We need the driving half of a worm gear, mounted on a small motor, 3,000 a year.

The motor shaft is 3.17 mm (h6) and ends 18 mm from the motor's face; the motor's nose takes up the first 3.5 mm. The mating wheel is bronze, with 22 right-hand teeth of normal module 0.6, a pressure angle of 20° and a pitch diameter of 13.25 mm. Its axis crosses the shaft's at right angles, 10.12 mm away and 12.9 mm from the motor's face. The ratio is 22 : 1.

The shaft turns at up to 6,000 rpm, both ways, in grease. Peak thrust is 77 N. With the motor off, the wheel must not be able to drive the shaft; count on a friction of 0.1 at rest. The motor is fitted with this part already on it, through a 13 mm hole.

A ratio of 22 with 22 teeth means one start. The centre distance leaves a pitch diameter of 7 mm, so the lead angle is asin(0.6 / 7) = 4.9°. It locks above a friction of tan 4.9° × cos 20° = 0.081, just under the 0.1 available.

The thread is 8.2 mm outside, which passes the 13 mm hole, and 5.5 mm at the root. The worm is 12 mm long, from 6 to 18 mm off the motor's face, and covers the whole mesh.

It is held by its press fit alone. The 3.15 mm bore grips by 0.02 mm. Even 0.005 mm would press with about 110 MPa on 120 mm², which at a friction of 0.1 holds 1.3 kN against 77 N. The wall under the thread is 1.2 mm.

16MnCr5 is turned and threaded from bar, case-hardened, ground in the bore and polished on the flanks, so that the bronze wears and not the worm.

CAD program (build123d, mm):

```python
"""Worm. One start, right-hand; the groove crosses +X at z = 0.

z = 0 is the free end, flush with the shaft's end 18 mm off the motor's face; Z runs toward the motor.
"""

from math import asin, cos, degrees, pi, radians, tan
from build123d import *

PRESSURE_ANGLE = 20
WORM_BACKLASH = 0.06
WORM_MODULE = 0.6
WORM_PITCH_D = 7
WORM_L = 12
WORM_ANGLE = degrees(asin(WORM_MODULE / WORM_PITCH_D))  # 4.9 degrees: at rest, with a friction of 0.1 or more, it locks itself
WORM_LEAD = round(pi * WORM_MODULE / cos(radians(WORM_ANGLE)), 3)
WORM_D, WORM_ROOT_D = WORM_PITCH_D + 2 * WORM_MODULE, WORM_PITCH_D - 2.5 * WORM_MODULE
WORM_ROOT_W = WORM_LEAD / 2 - 2.5 * WORM_MODULE * tan(radians(PRESSURE_ANGLE)) + WORM_BACKLASH
WORM_CHAMFER = 0.5
WORM_GRIP = 0.02  # bore H6 on the motor's h6 shaft; pressed on oiled, with the shaft's tail on the anvil
EDGE_BREAK = 0.2
MOTOR_SHAFT_D = 3.17
WORM_BORE = MOTOR_SHAFT_D - WORM_GRIP


def revolved(points):
    """A round solid about Z from its (radius, z) outline."""
    with BuildPart() as body:
        with BuildSketch(Plane.XZ):
            Polygon(*points, align=None)
        revolve(axis=Axis.Z)
    return body.part


def bore(d, length, lead_in=EDGE_BREAK):
    """A through bore, chamfered at both mouths."""
    r = d / 2
    return revolved([(0, 0), (r + lead_in, 0), (r, lead_in), (r, length - lead_in), (r + lead_in, length), (0, length)])


r, root, c = WORM_D / 2, WORM_ROOT_D / 2, WORM_CHAMFER
mouth = WORM_ROOT_W / 2 + (r + 0.1 - root) * tan(radians(PRESSURE_ANGLE))
with BuildPart() as turn:
    with BuildLine() as helix:
        Helix(WORM_LEAD, WORM_LEAD, root)
    with BuildSketch(Plane.XZ):
        Polygon((root, -WORM_ROOT_W / 2), (r + 0.1, -mouth), (r + 0.1, mouth), (root, WORM_ROOT_W / 2), align=None)
    sweep(path=helix.line, is_frenet=True)
with BuildPart() as worm:
    add(revolved([(0, 0), (r - c, 0), (r, c), (r, WORM_L - c), (r - c, WORM_L), (0, WORM_L)]))
    add(bore(WORM_BORE, WORM_L), mode=Mode.SUBTRACT)
    for k in range(-1, int(WORM_L / WORM_LEAD) + 1):
        with Locations((0, 0, k * WORM_LEAD)):
            add(turn.part, mode=Mode.SUBTRACT)

result = worm.part
```
